A thin steel tube carries each side of a toy's spinning ring, and a screw has to tie ring and tube together, but the tube's wall is only 0.25 mm. This part gives the screw something to bite in. The tube is 3.0 mm outside and 2.5 mm inside, and its end is cut at 30° from square. A 1.3 mm hole in one wall lies 3.7 mm in from the end, measured on the axis, and a quarter turn round from the cut's longest side. The 1.2 × 4 mm tapping screw enters there square to the tube; its head rests on the ring 3.0 mm from the tube's axis, so its tip ends 1.0 mm beyond the axis. The screw passes 65 N mm of torque between ring and tube. Beyond the tube's end 2.5 mm is free. Each toy takes two, which makes 120,000 a year.

The screw needs a thread in a body only 2.5 mm thick, so I use nylon with 30 % glass, which is stiffer and holds a cut thread better than the plain grade. The shank is 2.45 mm, so it slides into the bore, and tapers at its tip to start easily. A plain shank of 2.55 mm would be too tight: a solid rod 2 % over the bore, even with a modulus of only 3 GPa, presses on the steel with about 80 N/mm², and over 6.5 mm at a friction of 0.2 it takes some 800 N to drive home. That is 160 N/mm² on the shank, where damp glass-filled nylon bears about 110, so the plug would crush. Instead, a crush rib 0.3 mm wide and 2 mm long on each side, 2.55 mm across the two, holds the plug until the screw is in. The ribs lie on the mould's parting line between pilot and head, and each starts with a ramp, so that the tube's edge doesn't shave it off. Where they crush at 110 N/mm², each presses with 66 N, and the plug goes home with 2 × 66 × 0.2 = 26 N, about 6 N/mm² on the shank. The shank reaches 3.3 mm past the screw, so the hole isn't near its end.

A 1.0 mm pilot runs right through. It has to meet the tube's hole without anyone looking for it, so the head's shoulder is slanted by the same 30° as the tube. Pressed home, the plug can sit in only one way. The head is as wide as the tube and stands 1.6 mm out.

The mould parts through the axis, with one core pin for the pilot.

The model, in CadQuery:

```python
"""Axle plug. Fills the end of a sleeve, the steel tube, for the screw through the ring to bite in; its slanted shoulder brings the pilot under the sleeve's hole.

The origin is where the screw crosses the tube's axis; x runs out of the tube's end, and the screw lies along z.
The constants that end in _X count from the ring's centre.
"""

from math import cos, radians, sin
import cadquery as cq

SLEEVE_D = 3.0
AXLE_X = 59.0
MITRE = 30  # degrees from square; the sleeve's slanted end turns the plug's pilot to the screw hole
PLUG_D, PLUG_GRIP, PLUG_HEAD_X = 2.45, 3.3, 60.6
RIBS_D, RIB_W, RIB_START, RIB_END = 2.55, 0.3, 0.6, 2.7  # crush ribs: size across the two, width, and ends counted from the screw
SOCKET_SCREW_X = 55.3
PILOT_D = 1.0


def turned(*points):
    """A round body about x, from the radii and x positions of its outline."""
    outline = [(points[0][1], 0), *[(x, radius) for radius, x in points], (points[-1][1], 0)]
    return cq.Workplane("XY").polyline(outline).close().revolve(360, (0, 0), (1, 0))


def mitre(x):
    """The plane in which a sleeve is cut off."""
    return cq.Plane(origin=(x, 0, 0), xDir=(0, 0, 1), normal=(cos(radians(MITRE)), -sin(radians(MITRE)), 0))


r, head = PLUG_D / 2, PLUG_HEAD_X - SOCKET_SCREW_X
beyond_mitre = cq.Workplane(mitre(AXLE_X - SOCKET_SCREW_X)).rect(4 * SLEEVE_D, 4 * SLEEVE_D).extrude(2 * head)
shank = turned((r - 0.3, -PLUG_GRIP), (r, 0.5 - PLUG_GRIP), (r, head - 0.5))

# Crush ribs on the parting line; their ramps start just under the shank's surface
ribs = (
    cq.Workplane("XY")
    .polyline([
        (RIB_START, 0.02 - r), (RIB_START + 0.4, -RIBS_D / 2), (RIB_END, -RIBS_D / 2),
        (RIB_END, RIBS_D / 2), (RIB_START + 0.4, RIBS_D / 2), (RIB_START, r - 0.02),
    ])
    .close()
    .extrude(RIB_W / 2, both=True)
)
pilot = cq.Workplane("XY").circle(PILOT_D / 2).extrude(SLEEVE_D, both=True)

plug = (
    turned((SLEEVE_D / 2, 0), (SLEEVE_D / 2, head - 0.3), (SLEEVE_D / 2 - 0.3, head))
    .intersect(beyond_mitre)
    .union(shank)
    .union(ribs)
    .cut(pilot)
)

result = plug
```
